- Drives a turntable from below by belt, and carries its slip ring.
- Datum: turntable axis and the underside of its disc, heights measured downward.
- Bolts: four M5 come down from the disc at (±73, ±73), through ribs 20 mm deep, then through a spacer and a washer, 9 mm together.
- Room: 20 to 42 mm down, within 300 mm radius.
- Drive: 5 N m at 5 rpm. The motor gives 0.27 N m at speed, less 5% in the belt. Its pulley has 20 teeth for a 10 mm GT2 belt, centred 34.5 mm down. The motor axis can stand 355 to 385 mm away.
- Slip ring: 22 mm body on the axis, 44.5 mm flange against the underside, three screws through M3 clearance holes on a 35 mm circle. They go on into a 45 mm hub above, which centres everything in the disc.
- A 6 × 3 mm magnet must pass a switch below, at 50 mm radius.
- Indoors. 10 a year.

5 N m from 0.27 × 0.95 N m needs at least 19.5:1. I take 26:1, so 520 teeth. A belt of 680 teeth then puts the motor at 376 mm, inside its range. The belt pulls 5 / 0.1655 = 30 N.

At this diameter and ten a year, the wheel is milled from 12 mm 6061-T6 plate. The teeth are cut in the same set-up as the 22.2 mm bore that takes the slip ring, so both share one axis. The tooth grooves are plain round ones.

The axis is vertical, so the belt tends to sink. One 1 mm flange at the bottom holds it, and the toothed band above is 11 mm wide. The motor's pulley has a flange on both sides, which keeps the belt from climbing.

Most of the plate is cut away. What remains is a rim, a 48.5 mm hub and four 10 mm spokes at 45°, which run through the bolt positions. There they swell to 16 mm bosses, tapped M5. The magnet's blind pocket also lies in a spoke. Inner corners have 6 mm radii.

CAD program (CadQuery, mm):

```python
"""Turntable wheel. GT2 wheel under the disc. Its teeth are cut in one set-up with its bore, which takes the slip ring.
Its underside lies on z = 0, 41 mm below the underside of the disc, and z points up."""

from math import acos, cos, degrees, pi, radians, sin, sqrt
import cadquery as cq

CLEAR = {3: 3.4, 4: 4.5, 5: 5.5, 6: 6.6, 8: 9}  # clearance holes, ISO 273 medium
THIN_BREAK = 0.2
BELT_PITCH = 2
BELT_LAND = 0.25
GROOVE_D, GROOVE_SINK = 1.3, 0.12  # a wheel's round groove, and how far its centre lies under the tips
SLIP_BODY = 22
SLIP_FLANGE = 44.5
SLIP_PCD = 35
MAGNET_D, MAGNET_T = 6, 3
TABLE_SENSOR_R = 50
RIB_X = 73
TABLE_TEETH = 520
TABLE_RIM = 160
WHEEL_T = 12
WHEEL_FLANGE = 2
WHEEL_FLANGE_T = 1
SPOKE_W = 10
WHEEL_BOSS_D = 16
HUB_BORE = SLIP_BODY + 0.2


def polar(r, angle):
    return r * cos(radians(angle)), r * sin(radians(angle))


def pitch_r(teeth):
    return teeth * BELT_PITCH / (2 * pi)


def tip_r(teeth):
    return pitch_r(teeth) - BELT_LAND


def toothed(teeth):
    """The outline of a GT2 wheel, with a round groove on +x."""
    tip, pitch = tip_r(teeth), 360 / teeth
    middle = tip - GROOVE_SINK
    half = degrees(acos((tip ** 2 + middle ** 2 - (GROOVE_D / 2) ** 2) / (2 * tip * middle)))
    arcs = []
    for a in [k * pitch for k in range(teeth)]:
        arcs.append((polar(tip, a - half), polar(middle - GROOVE_D / 2, a), polar(tip, a + half)))
        arcs.append((polar(tip, a + half), polar(tip, a + pitch / 2), polar(tip, a + pitch - half)))
    return cq.Wire.assembleEdges(
        [cq.Edge.makeThreePointArc(*[cq.Vector(*p) for p in arc]) for arc in arcs]
    )


SLIP_HOLES = [polar(SLIP_PCD / 2, a) for a in (30, 150, 270)]
WHEEL_SCREWS, WHEEL_SUNK = [(RIB_X, RIB_X), (-RIB_X, -RIB_X)], [(-RIB_X, RIB_X), (RIB_X, -RIB_X)]  # the bolts of the second pair are countersunk in the disc
WHEEL_MAGNET = polar(TABLE_SENSOR_R, -45)


def wheel_window():
    """The window between a spoke on +x and a spoke on +y."""
    side = SPOKE_W / 2
    hub_r, boss_r = SLIP_FLANGE / 2 + 2, WHEEL_BOSS_D / 2
    boss = RIB_X * sqrt(2)
    reach = sqrt(boss_r ** 2 - side ** 2)
    inner = sqrt(hub_r ** 2 - side ** 2)
    outer = sqrt(TABLE_RIM ** 2 - side ** 2)
    return (
        cq.Workplane("XY")
        .moveTo(inner, side)
        .lineTo(boss - reach, side)
        .threePointArc((boss, boss_r), (boss + reach, side))
        .lineTo(outer, side)
        .threePointArc(polar(TABLE_RIM, 45), (side, outer))
        .lineTo(side, boss + reach)
        .threePointArc((boss_r, boss), (side, boss - reach))
        .lineTo(side, inner)
        .threePointArc(polar(hub_r, 45), (inner, side))
        .close()
        .extrude(WHEEL_T)
        .edges("|Z")
        .fillet(6)
    )


teeth = (
    cq.Workplane("XY")
    .newObject([toothed(TABLE_TEETH)])
    .toPending()
    .extrude(WHEEL_T - WHEEL_FLANGE_T)
    .translate((0, 0, WHEEL_FLANGE_T))
)

wheel = (
    cq.Workplane("XY")
    .circle(tip_r(TABLE_TEETH) + WHEEL_FLANGE)
    .extrude(WHEEL_FLANGE_T)
    .edges("%CIRCLE")
    .chamfer(THIN_BREAK)
    .union(teeth)
)

window = wheel_window()
for a in (45, 135, 225, 315):
    wheel = wheel.cut(window.rotate((0, 0, 0), (0, 0, 1), a))

# A thread is drawn at its major diameter.
holes = (
    cq.Workplane("XY")
    .circle(HUB_BORE / 2)
    .pushPoints(WHEEL_SCREWS + WHEEL_SUNK)
    .circle(5 / 2)
    .pushPoints([(x, -y) for x, y in SLIP_HOLES])
    .circle(CLEAR[3] / 2)
    .extrude(WHEEL_T)
)

magnet_d = MAGNET_D + 0.2
magnet = (
    cq.Workplane("XZ", origin=(*WHEEL_MAGNET, 0))
    .polyline([
        (0, 0),
        (magnet_d / 2, 0),
        (magnet_d / 2, MAGNET_T),
        (0, MAGNET_T + 0.3 * magnet_d),  # the drill's point
    ])
    .close()
    .revolve(360, (0, 0), (0, 1))
)

result = wheel.cut(holes).cut(magnet)
```
